This is the lowest link in a bookcase's central lock. It passes a 10 mm downward stroke (11 at most) from the bar above to a return spring, and carries a door catch.

Heights are from the case's foot, depths from the bar's own axis. It slides in a vertical channel, 9 mm front to back and 4.5 mm across. The upper bar's foot, 8 x 4 mm, rests at 436 mm, but 58 mm further back. To reach it there is a slot in the deck, 6 mm wide, open below at 414 mm and closed above at 432; only under the upper bar does it go right through. Nothing may drop below 414 mm outside the channel.

The spring, 6.6 mm inside, pushes up at the foot with 9 to 15 N. The catch is held by an M4 screw at 70 mm. 600 a year, for left and right. Dry, unseen.

The upper bar stands 58 mm behind this one, so the part is a crooked bar: an upright 8 mm wide, and a head that reaches back inside the deck. That shape cannot be sawn from flat stock, but it is easily laser cut from 4 mm S235 sheet without bends. It is then tapped M4 at 70 mm and zinc plated.

The slot fixes the head. Of its 18 mm height, 11 go to the stroke and 0.5 to clearance at each end, which leaves 6 mm. At 15 N and 58 mm the moment is 870 N·mm; on a 4 x 6 mm section that is 36 N/mm². The head's tip rises 4.5 mm through the opening to meet the upper bar at 436 mm.

At the foot a tongue, 4.5 mm wide and 4 long, enters the spring and centres it, while the shoulders sit on its end. The bar is flat, so one part fits both sides.

CAD program (FreeCAD, mm):

```python
"""Deep lock bar."""

import FreeCAD as App
import Part
from FreeCAD import Vector

DEEP_H = 414
DEEP_D, UPPER_D = 374, 316
DECK_T = 22
PLAY = 0.5
LOCK_BAR_W = 8
LOCK_BAR_T = 4
HEAD_H, HEAD_COVER, SPIGOT_W, SPIGOT_L = 6, 4, 4.5, 4  # the deep bar's head and foot
CATCH_Z = 70


def lock_bar_outline():
    """The bar of the deep case; x runs up from the case's foot, y to the rear."""
    w, spigot, reach, top = LOCK_BAR_W / 2, SPIGOT_W / 2, DEEP_D - UPPER_D, DEEP_H + DECK_T
    head = top - HEAD_COVER - PLAY
    # stands on the spring; its head reaches back inside the deck, under the next bar
    return [(0, -w), (head, -w), (head, reach - w), (top, reach - w), (top, reach + w), (head - HEAD_H, reach + w), (head - HEAD_H, w),
            (0, w), (0, spigot), (-SPIGOT_L, spigot), (-SPIGOT_L, -spigot), (0, -spigot)]


points = [Vector(x, y, -LOCK_BAR_T / 2) for x, y in lock_bar_outline()]
bar = Part.Face(Part.makePolygon(points + points[:1])).extrude(Vector(0, 0, LOCK_BAR_T))
bar = bar.cut(Part.makeCylinder(4 / 2, LOCK_BAR_T + 2, Vector(CATCH_Z, 0, -LOCK_BAR_T / 2 - 1)))  # M4

result = bar
Part.show(result)
```
